The trunk of a walking robot bends at a motorised torso joint. We need the wall that closes the rear trunk and carries that joint's motor. Datum: the wall's front face, on the centre line at the height of the torso axis; x is across, z up.

1. The motor's bracket, 30 mm high, bolts to the front with four M3 at x = ±12, z = ±7, and two 3 mm dowels at x = ±14.5, z = 0.
2. A loom plug, 11.8 x 5, passes at the centre. Rubber sleeves of 10 and 6 mm pass at (28, -23) and (-20, -23).
3. Side frames stand 124 mm apart. Each is fastened by M4 screws 4 mm behind the face, at z = -28, -6 and 16. The frame at +x also has 3 mm dowels at z = -17 and 5. It carries the joint's second bearing, and finds its place on that before it is pinned.
4. The trunk's floor lies at z = -41. The side frames' front edges end at z = 30.
5. The joint twists the wall about x with up to 28 N m.

One piece a year.

Everything here lies in one plane, so a flat plate does: aluminium 7075-T6, 124 x 71 x 8 mm, milled to outline and drilled in a jig.

The edge screws set the thickness. An M4 thread in the middle of 8 mm leaves 2 mm of metal on either side. It also gives the bracket's M3 screws 8 mm of thread, so they need no nuts behind.

The 28 N m leaves to both sides, 14 N m each. At the section weakened by the 10 mm hole this makes a shear stress of about 11 MPa. The bracket's upper or lower screw pair takes roughly 560 N a screw, without preload.

A 13.5 mm hole in the centre lets the plug through with its loom attached. The sleeves' holes lie at least 3 mm below the bracket. Dowel holes for the frame sit between its screws. They are drilled under size, and reamed together with the frame's once it is screwed tight; the program shows them finished.

The part in FreeCAD (millimetres):

```python
"""Front bulkhead, in the robot's coordinates: the brief's datum lies at (0, -145, 300), and the front faces -y."""

import FreeCAD as App
import Part
from FreeCAD import Vector


class Holes:
    """A set of like holes: their mouths, the way they run into the piece, and their sizes."""

    def __init__(self, spots, way, d, depth, thread=0, blind=False):
        self.spots = [Vector(*spot) for spot in spots]
        self.way = way
        self.d = d
        self.depth = depth
        self.thread = thread  # tapped so deep; d is then the thread's size
        self.blind = blind  # it ends in the drill's point


NX = Vector(-1, 0, 0)
PY = Vector(0, 1, 0)
PITCH = {2: 0.4, 2.5: 0.45, 3: 0.5, 4: 0.7, 6: 1}
PIN = 3  # ISO 2338 dowels, in reamed holes
TORSO = (-186, 300)  # y, z of the torso's pitch axis
FACE_SPOTS, FACE_PIN_X = [(x, y) for x in (-12, 12) for y in (-7, 7)], (-14.5, 14.5)  # x, z of the bracket's screws, and x of its dowels, from the datum
LOOM_HOLE = 13.5
PLATE = 8
FRAME_IN = 62
FRAME_Y = (-145, 126)
FRAME_Z = (259, 368)
NOSE_TOP = 330
BULKHEAD_SPOTS = [(FRAME_Y[0] + PLATE / 2, z) for z in (272, 294, 316)]
BULKHEAD_TAPS = [Holes([(s * FRAME_IN, y, z) for y, z in BULKHEAD_SPOTS], NX * s, 4, 11.5, thread=9.5) for s in (1, -1)]
TORSO_TAPS = Holes([(x, FRAME_Y[0], TORSO[1] + z) for x, z in FACE_SPOTS], PY, 3, PLATE, thread=PLATE)
TORSO_PINS = Holes([(x, FRAME_Y[0], TORSO[1]) for x in FACE_PIN_X], PY, PIN, PLATE)
SUPPLY_WAY, NETWORK_WAY = (28, 277), (-20, 277)  # x, z at which the front body's supply and the radio's USB lead leave
TORSO_LOOM = Holes([(0, FRAME_Y[0], TORSO[1])], PY, LOOM_HOLE, PLATE)
SUPPLY_HOLE = Holes([(SUPPLY_WAY[0], FRAME_Y[0], SUPPLY_WAY[1])], PY, 10, PLATE)
NETWORK_HOLE = Holes([(NETWORK_WAY[0], FRAME_Y[0], NETWORK_WAY[1])], PY, 6, PLATE)
BULKHEAD_PINS = Holes([(FRAME_IN, FRAME_Y[0] + PLATE / 2, z) for z in (283, 305)], NX, PIN, PLATE + 1, blind=True)


def drill(shape, *sets):
    for holes in sets:
        core = holes.d - (PITCH[holes.d] if holes.thread else 0)
        for spot in holes.spots:
            shape = shape.cut(Part.makeCylinder(core / 2, holes.depth, spot, holes.way))
            if holes.thread:
                shape = shape.cut(Part.makeCylinder(holes.d / 2, holes.thread, spot, holes.way))
            if holes.blind:
                shape = shape.cut(Part.makeCone(holes.d / 2, 0, 0.3 * holes.d, spot + holes.way * holes.depth, holes.way))
    return shape


wall = Part.makeBox(2 * FRAME_IN, PLATE, NOSE_TOP - FRAME_Z[0], Vector(-FRAME_IN, FRAME_Y[0], FRAME_Z[0]))
wall = drill(wall, TORSO_TAPS, TORSO_PINS, TORSO_LOOM, SUPPLY_HOLE, NETWORK_HOLE, BULKHEAD_PINS, *BULKHEAD_TAPS)

result = wall
Part.show(result)
```
